- Top rear rail of a bathroom vanity. The installer fixes the cabinet to the wall through it, against tipping.
- Datum: middle of the width, rear face of the rail, underside of the glass.
- Rear legs: inner faces at x ±559, reaching 35 in front of the datum.
- A 6 mm back board lies between rail and wall; it is fastened to the rail.
- Two dividers 15 thick meet the front at x ±285.25; the cupboard is between them.
- Opening for pipes starts at z -90.
- Wall studs 38 wide at 406 centres, in any position; 5 mm wall screws, driven from the cupboard.
- Pull on the wall screws: 300 N.
- Steam. 2,000 a year.

Studs can stand anywhere, so one pair of holes won't do. A row of 19 holes, 5.5 across and 25.4 apart, is 457 long. That is more than the stud spacing, and the pitch is less than a stud's width, so at least one hole always meets wood. The row lies 55 under the glass, for a driver, and ends 49 short of the dividers.

The rail is beech, 20 x 75 on edge and 1,118 long. If the whole 300 N pulled at mid-length with no help from the dividers, the section through a hole would see 300 x 1,118 / 4 / (69.5 x 20² / 6) = 18 MPa, far below what beech bears.

Three 8 mm dowels hold each end and two 6 mm dowels each divider. Four pilot holes take the back's screws. The rail is planed, bored and painted.

The part in FreeCAD (millimetres):

```python
"""Rear top rail. Takes the screws into the wall.

The origin is the middle of the rail: 10 in front of the brief's datum and 37.5 below it. +y points to the wall, +z up.
"""

import FreeCAD as App
import Part
from FreeCAD import Vector

WIDTH = 1200
HEIGHT = 806
LEG = 41
EASE = 2  # radius on the long edges of legs and rails
BOARD, BACK_T = 15, 6  # MDF of the carcass and the back
RAIL_T = 20
TOP_RAIL_W = 75
ANCHORS, ANCHOR_PITCH, ANCHOR_D, ANCHOR_DROP = 19, 25.4, 5.5, 55
GAP = 3
PIN_D = 6
PIN_IN = 9
DOWEL_D, DOWEL_L, DOWEL_PITCH = 8, 35, 20  # dowels of rails and aprons
SPARE = 1  # a hole is this much deeper than what goes into it
PILOT = {3.5: 2.5, 4: 2.8}
PANEL_SCREW = (3.5, 20)
RAIL_PINS = 32
BACK_SCREWS_X = (-490, -120, 120, 490)
CUP_RIM = 6
CUP_CLEAR = 6.5
IN_X = WIDTH / 2 - LEG
FRONT_W = (2 * IN_X - 5 * GAP) / 4
DIVIDER_X = GAP / 2 + FRONT_W + CUP_CLEAR - CUP_RIM  # its inner face
REAR_Z = HEIGHT - TOP_RAIL_W / 2
ANCHOR_X, ANCHOR_Z = [(k - (ANCHORS - 1) / 2) * ANCHOR_PITCH for k in range(ANCHORS)], HEIGHT - ANCHOR_DROP


def dowel_row(middle, height):
    """The heights of the dowels in the end of a rail."""
    count = height // DOWEL_PITCH
    return [middle + (k - (count - 1) / 2) * DOWEL_PITCH for k in range(count)]


def pilot(screw, grip):
    """Diameter and depth of the pilot hole for a screw whose head stands grip over the wood."""
    return PILOT[screw[0]], round(screw[1] - grip + SPARE)


def make_rail(length, height, thickness=RAIL_T):
    """A rail on edge along x, with dowel holes in each end."""
    rail = Part.makeBox(length, thickness, height, Vector(-length / 2, -thickness / 2, -height / 2))
    long_edges = [e for e in rail.Edges if abs(e.tangentAt(e.FirstParameter).x) > 0.9]
    rail = rail.makeFillet(EASE, long_edges)
    holes = [
        Part.makeCylinder(DOWEL_D / 2, DOWEL_L / 2 + SPARE, Vector(side * length / 2, 0, z), Vector(-side, 0, 0))
        for side in (-1, 1)
        for z in dowel_row(0, height)
    ]
    return rail.cut(holes)


front, rear = -RAIL_T / 2, RAIL_T / 2
to_rear, to_front = Vector(0, 1, 0), Vector(0, -1, 0)

pin_x = DIVIDER_X + BOARD / 2
holes = [
    Part.makeCylinder(PIN_D / 2, PIN_IN + SPARE, Vector(x, front, z), to_rear)
    for x in (-pin_x, pin_x)
    for z in (-RAIL_PINS / 2, RAIL_PINS / 2)
]

pilot_d, pilot_depth = pilot(PANEL_SCREW, BACK_T)
holes += [Part.makeCylinder(pilot_d / 2, pilot_depth, Vector(x, rear, 0), to_front) for x in BACK_SCREWS_X]

holes += [
    Part.makeCylinder(ANCHOR_D / 2, RAIL_T + 2, Vector(x, rear + 1, ANCHOR_Z - REAR_Z), to_front)
    for x in ANCHOR_X
]

result = make_rail(2 * IN_X, TOP_RAIL_W).cut(holes)
Part.show(result)
```
